- A fixed axle on which one drive wheel of a small ceiling robot turns; 80 a year.
- It spans two aluminium carriers, each 5 mm thick with a 4 mm hole. Measured from the inner carrier's wheel-side face, the outer carrier's facing surface is at 40.5 mm.
- The wheel has two 5 x 11 x 5 ball bearings, at 8.5 to 13.5 and 30.5 to 35.5 mm. Their inner rings are 6.9 mm outside.
- The wheel must not wander along the axle, and goes on before the outer carrier, which is pushed over two axles together.
- Loads: 25 N from the tyre at 26 mm and 29 N from the gear at 9.5 mm.
- Wet concrete dust gets everywhere.

Damp dust asks for stainless steel, and 303 turns well. The axle is 50.1 mm long, with a 5 mm journal for both bearings.

A 6.5 mm collar fills the space between inner carrier and first bearing. It sets the wheel's position and touches only the inner ring. Beyond the second bearing, a groove of 3.2 mm diameter takes a circlip, so the wheel is held before the outer carrier arrives.

Both ends step down to 3.96 mm. The inner stub is bonded into its carrier against the collar's shoulder. The outer one slips into its hole, and its shoulder stops 0.2 mm short of the carrier, so tightening the carrier can't squeeze the axle. Chamfers of 0.4 mm help it over both stubs.

The outer stub has 0.04 mm of play in its hole, and the loads bend the axle by only about 0.03 mm there, so the outer carrier may bear none of them. If the inner end is taken as built in, both loads together then give 25 x 26 + 29 x 9.5, about 926 N mm, there. Over a section modulus of 6.1 mm³ that is 152 MPa, under two thirds of the steel's yield of about 240 MPa.

CAD program (FreeCAD, mm):

```python
"""Wheel axle. z runs outward along it; the inner carrier's wheel-side face lies at z = -13.5."""

import FreeCAD as App
import Part
from FreeCAD import Vector

WHEEL_X = 121
BEARING_BORE = 5
HUB_ENDS = (-5, 22)
WEB, INNER_X, OUTER_X = 5, 107.5, 148  # the carriers' faces that look at the wheels
STUB_D, AXLE_COLLAR_D, CLIP_D, CLIP_T = 4, 6.5, 3.2, 0.6


def cylinder(radius, low, high):
    """A cylinder about z, from z = low to z = high."""
    return Part.makeCylinder(radius, high - low, Vector(0, 0, low))


AXLE_SHOULDERS = (INNER_X - WHEEL_X, HUB_ENDS[0], OUTER_X - WHEEL_X - 0.2)
AXLE_ENDS = (INNER_X - WEB - WHEEL_X + 0.2, OUTER_X + WEB - WHEEL_X - 0.2)
CLIP_Z = HUB_ENDS[1] + 0.35
AXLE_STUB_D = STUB_D - 0.04  # bonded into the inner carrier; the outer one slips on

(first, last), (carrier, bearing, outer), r = AXLE_ENDS, AXLE_SHOULDERS, BEARING_BORE / 2
axle = cylinder(AXLE_STUB_D / 2, first, carrier).multiFuse([
    cylinder(AXLE_COLLAR_D / 2, carrier, bearing),
    cylinder(r, bearing, outer - 0.3),
    Part.makeCone(r, r - 0.3, 0.3, Vector(0, 0, outer - 0.3)),
    cylinder(AXLE_STUB_D / 2, outer, last),
]).removeSplitter().Solids[0]

ends = [e for e in axle.Edges if min(abs(e.CenterOfMass.z - z) for z in AXLE_ENDS) < 1e-4]
axle = axle.makeChamfer(0.4, ends)

clip_top = CLIP_Z + CLIP_T + 0.05
groove = cylinder(AXLE_COLLAR_D / 2, CLIP_Z, clip_top).cut(cylinder(CLIP_D / 2, CLIP_Z, clip_top))
axle = axle.cut(groove)

result = axle
Part.show(result)
```
